- Insulates a motor winding from the steel slot that it lies in. The drive's link is 300 V; the winding is class F.
- The slot runs straight through a 24 mm stack. From the motor axis: mouth 2.4 mm wide at 17.3 mm; shoulders 7.4 mm apart at 18.3 mm; flat back 11.3 mm wide at 23.7 mm; corner radii 0.7 mm.
- Creepage from wire to steel at the stack's ends: at least 2.5 mm.
- A plastic end insulator continues the slot for 2.6 mm at each end. There a ledge stops anything that lies along the slot's back.
- Wire of 0.375 mm is laid in by needle through the mouth; two coil sides need 31 mm² of the slot's 55.
- A wedge later closes the mouth from inside and needs something to lie on.
- 270,000 a year.

Film is the thinnest way to cover steel edges, and copper needs the room. I take polyester 0.25 mm thick, as a class F laminate. Round the slot's roughly 28 mm outline it uses about 7 mm², which leaves 48 for 31 mm² of wire.

The liner covers back, flanks and the undersides of both tooth tips, and ends at the mouth. The needle therefore never faces bare steel inside the slot, and the two tips give the wedge its seat.

Its length is 29 mm: the stack plus 2.5 mm at each end for creepage. Between the ledges there is 29.2 mm, so it can shift 0.1 mm either way, which still leaves 2.4 + 0.25 = 2.65 mm of creepage round its end.

The blank is a plain rectangle, cut on a steel-rule die and folded hot over 0.45 mm radii, which with the film's 0.25 mm give the outside the slot's 0.7 mm. It needs no fastening: ledges, coils and varnish hold it.

The part in CadQuery (millimetres):

```python
"""Slot liner."""

import math
import cadquery as cq

TEETH, SHEET, SHEETS = 9, 0.5, 48
STACK = SHEET * SHEETS
TOOTH_W, SLOT_OPENING, SLOT_R = 5.6, 2.4, 0.7
SLOT_BACK, SLOT_SHOULDER, SLOT_LIP = 23.7, 18.3, 17.3  # from the axis
HALF_PITCH = 180 / TEETH
LINER_T, LINER_OVER = 0.25, 2.5
LINER_L = STACK + 2 * LINER_OVER


def lean(depth, angle):
    """What a draft of that angle comes to over a depth."""
    return depth * math.tan(math.radians(angle))


def flank(u):
    """Half the slot's width at u from the axis; the slot lies along +x."""
    return lean(u, HALF_PITCH) - TOOTH_W / 2 / math.cos(math.radians(HALF_PITCH))


def liner_corners():
    """The liner's outside, from tip to tip: it covers the shoes, the flanks and the back of the slot."""
    half = [(SLOT_LIP, SLOT_OPENING / 2), (SLOT_SHOULDER, flank(SLOT_SHOULDER)), (SLOT_BACK, flank(SLOT_BACK))]
    return [(u, -v) for u, v in half] + half[::-1]


def inset(points, t):
    """The corners of an open polyline moved a distance t to its left, with square ends."""
    runs = [math.atan2(v1 - v0, u1 - u0) for (u0, v0), (u1, v1) in zip(points, points[1:])]
    moved = []
    for (u, v), a, b in zip(points, runs[:1] + runs, runs + runs[-1:]):
        reach, mid = t / math.cos((b - a) / 2), (a + b) / 2
        moved.append((u - reach * math.sin(mid), v + reach * math.cos(mid)))
    return moved


def upright_edges(body, points):
    """The liner's long edges at these corners."""
    return body.newObject(
        [body.edges(cq.selectors.NearestToPointSelector((u, v, LINER_L / 2))).val() for u, v in points]
    )


outside = liner_corners()
inside = inset(outside, LINER_T)

liner = cq.Workplane("XY").polyline(outside + inside[::-1]).close().extrude(LINER_L)
liner = upright_edges(liner, inside[1:-1]).fillet(SLOT_R - LINER_T)
liner = upright_edges(liner, outside[1:-1]).fillet(SLOT_R)

result = liner
```
